Pushrods hook onto a servo through its horn, a lever that the user sets on the output shaft and may move again later. Heights are from the shaft's end.
- Shaft: 25 serrations, 5.9 mm over tips and 5.5 at roots, running 3.5 mm down from the end.
- A 2.6 mm screw, head up to 5.5 mm, goes into the shaft's end. Until it is fitted, the horn must stay on by itself.
- The case's turret stands 4.7 mm below the end; keep clear of it.
- Rods need 1.5 mm holes, at several radii from about 7 to at least 14 mm, in four directions.
- Nothing higher than 5 mm above the end.
- Torque 0.35 N m at stall, with the rod in any hole.
- −10 to 50 °C; 100,000 a year.

Four directions and several radii make a cross: four arms, each with holes at 7.2, 10.2, 13.2 and 16.2 mm. It is moulded in PA6-GF30, with the splined socket and all sixteen holes formed by pins in the mould.

In the outermost hole, stall gives 0.35 / 0.0162 = 22 N. The arms are 2.6 mm thick and widen from 3.9 mm at the tip to 7.5 toward the hub, which keeps bending under 15 MPa.

The socket takes 2.9 mm of the spline, and the hub ends 1.8 mm above the turret. Five of its grooves carry a fine crush rib. These hold the horn on the shaft before the screw is in, and still let the user pull it off. A raised rim with a 5.9 mm bore takes the screw's head, over a 3.1 mm hole.

The part in build123d (millimetres):

```python
"""Horn. z = 0 is the hub's lower end, 2.9 mm below the shaft's end; up is away from the servo.

shaft_top_z, horn_hub_z and horn_z count from the underside of the servo's bottom cover.
"""

from math import copysign, cos, hypot, pi, radians, sin, tan
from build123d import *

draft_angle = 0.5
edge_r = 0.4
blend_r, root_r, lead_in = 0.6, 0.3, 0.3  # of inside corners and the mouths of seats
crush, crush_r, crush_play = 0.1, 0.3, 0.04  # seats grip by fine ribs: tight over these and clear between them, on the diameter
spline_teeth = 25
spline_root_d = 5.5
spline_tip_d = 5.9
shaft_top_z = 43.0
spline_ribs = 5
horn_hub_z, horn_hub_d, horn_z, horn_t = 40.1, 8.4, 43.1, 2.6
horn_hole_d, horn_hole_first, horn_hole_pitch, horn_holes, horn_arms = 1.5, 7.2, 3.0, 4, 4
horn_tip_r, horn_root_w, horn_flare = 1.95, 7.5, 13.5  # an arm widens by the flare on each side, then runs parallel
horn_knee_r, horn_blend_r = 10.0, 2.0
horn_reach = horn_hole_first + (horn_holes - 1) * horn_hole_pitch
rim_d, rim_bore = 7.5, 5.9
rim_h, rim_depth, groove_d, groove_depth, horn_screw_d = 0.6, 1.2, 9.5, 0.7, 3.1  # no screw is fitted until the linkage is set
LOW, CENTRE = (Align.CENTER, Align.CENTER, Align.MIN), (0, 0)


def level(z):
    return Plane.XY.offset(z)


def edges_at(builder, z):
    return builder.edges().filter_by(Plane.XY).filter_by_position(Axis.Z, z - 0.001, z + 0.001)


def circle_at(builder, z, d):
    return edges_at(builder, z).filter_by(GeomType.CIRCLE).filter_by(lambda edge: abs(2 * edge.radius - d) < 0.25)


def cone(at, z0, d0, z1, d1, mode=Mode.ADD):
    """A round feature about the upright through `at`, d0 across at height z0 and d1 at z1."""
    (low, d_low), (high, d_high) = sorted([(z0, d0), (z1, d1)])
    with Locations((*at, low)):
        if d_low == d_high:
            Cylinder(d_low / 2, high - low, align=LOW, mode=mode)
        else:
            Cone(d_low / 2, d_high / 2, high - low, align=LOW, mode=mode)


def boss(at, d, root_z, tip_z, angle=draft_angle, mode=Mode.ADD):
    """A drafted post, d across at its tip."""
    cone(at, tip_z, d, root_z, d + 2 * abs(tip_z - root_z) * tan(radians(angle)), mode)


def bore(at, d, mouth_z, floor_z, chamfer_by=0.0, angle=0.0):
    """A hole, d across at its floor, with a lead-in at its mouth."""
    boss(at, d, mouth_z, floor_z, angle, Mode.SUBTRACT)
    if chamfer_by:
        inward = chamfer_by if floor_z > mouth_z else -chamfer_by
        cone(at, mouth_z, d + 2 * chamfer_by, mouth_z + 2 * inward, d - 2 * chamfer_by, Mode.SUBTRACT)


def around(at, d, count):
    """Places spaced evenly on a circle, the first on +x."""
    return [(at[0] + x, at[1] + y) for x, y in (polar(d / 2, 2 * pi * k / count) for k in range(count))]


def crush_ribs(places, root_z, tip_z):
    """Round ribs, all but sunk in a seat's wall. They taper toward tip_z, where the mating part comes on."""
    knee_z = tip_z + copysign(lead_in, root_z - tip_z)
    for at in places:
        cone(at, root_z, 2 * crush_r, knee_z, 2 * crush_r)
        cone(at, knee_z, 2 * crush_r, tip_z, crush_r / 2)


def drafted(outline, z0, z1, end_r=0.0, mode=Mode.ADD):
    """Extrudes an outline from height z0 to z1. It narrows on the way by the draft, and its far edges are rounded to end_r."""
    for face in outline.faces():
        with BuildPart(mode=Mode.PRIVATE) as prism:
            extrude(level(z0) * face, z1 - z0, dir=(0, 0, 1))
            draft(prism.faces().filter_by(Plane.XY, reverse=True), Plane((0, 0, z0), z_dir=(0, 0, z1 - z0)), draft_angle)
            if end_r:
                fillet(edges_at(prism, z1), end_r)
        add(prism.part, mode=mode)


def polar(r, angle):
    return r * cos(angle), r * sin(angle)


def spline_outline(play=0.0):
    """The 25 serrations, with a small land on each tip and in each root."""
    step = 2 * pi / spline_teeth
    tooth = [(spline_root_d, -0.4), (spline_tip_d, -0.1), (spline_tip_d, 0.1), (spline_root_d, 0.4)]
    with BuildSketch() as outline:
        Polygon(*[polar((d + play) / 2, (k + part) * step) for k in range(spline_teeth) for d, part in tooth], align=None)
    return outline.sketch


under, flare = horn_z - horn_hub_z, radians(horn_flare)
top = under + horn_t
tip = (horn_reach + horn_tip_r * sin(flare), horn_tip_r * cos(flare))
knee = (tip[0] - (horn_root_w / 2 - tip[1]) / tan(flare), horn_root_w / 2)
side = [(0, knee[1]), knee, tip]
with BuildPart() as horn:
    with BuildSketch(mode=Mode.PRIVATE) as arms:
        with PolarLocations(0, horn_arms):
            Polygon(*[(x, -y) for x, y in side], *reversed(side), align=None)
        with PolarLocations(horn_reach, horn_arms):
            Circle(horn_tip_r)
        fillet([v for v in arms.vertices() if abs(hypot(v.X, v.Y) - hypot(*knee)) < 0.01], horn_knee_r)
        fillet([v for v in arms.vertices() if hypot(v.X, v.Y) < horn_hole_first], horn_blend_r)
    drafted(arms.sketch, under, top, edge_r)
    boss(CENTRE, horn_hub_d, under, 0, 2 * draft_angle)
    fillet(circle_at(horn, under, horn_hub_d), blend_r)

    # The rim for a screw's head stands in a shallow groove
    bore(CENTRE, groove_d, top, top - groove_depth, angle=2 * draft_angle)
    boss(CENTRE, rim_d, top - groove_depth, top + rim_h, 2 * draft_angle)
    bore(CENTRE, rim_bore, top + rim_h, top + rim_h - rim_depth, angle=2 * draft_angle)
    fillet(edges_at(horn, top + rim_h), rim_h / 3)
    fillet(edges_at(horn, top - groove_depth) + edges_at(horn, top + rim_h - rim_depth), root_r)
    with BuildSketch():
        Circle(horn_screw_d / 2)
        for hole in range(horn_holes):
            with PolarLocations(horn_hole_first + hole * horn_hole_pitch, horn_arms):
                Circle(horn_hole_d / 2)
    extrude(amount=top, mode=Mode.SUBTRACT)

    # Socket for the 25T servo spline, with a rib in every fifth groove
    extrude(spline_outline(crush_play), shaft_top_z - horn_hub_z, mode=Mode.SUBTRACT)
    cone(CENTRE, 0, spline_tip_d + lead_in, 2 * lead_in, spline_tip_d - 3 * lead_in, Mode.SUBTRACT)
    crush_ribs(around(CENTRE, spline_tip_d - crush + 2 * crush_r, spline_ribs), shaft_top_z - horn_hub_z, lead_in)

result = horn.part
```
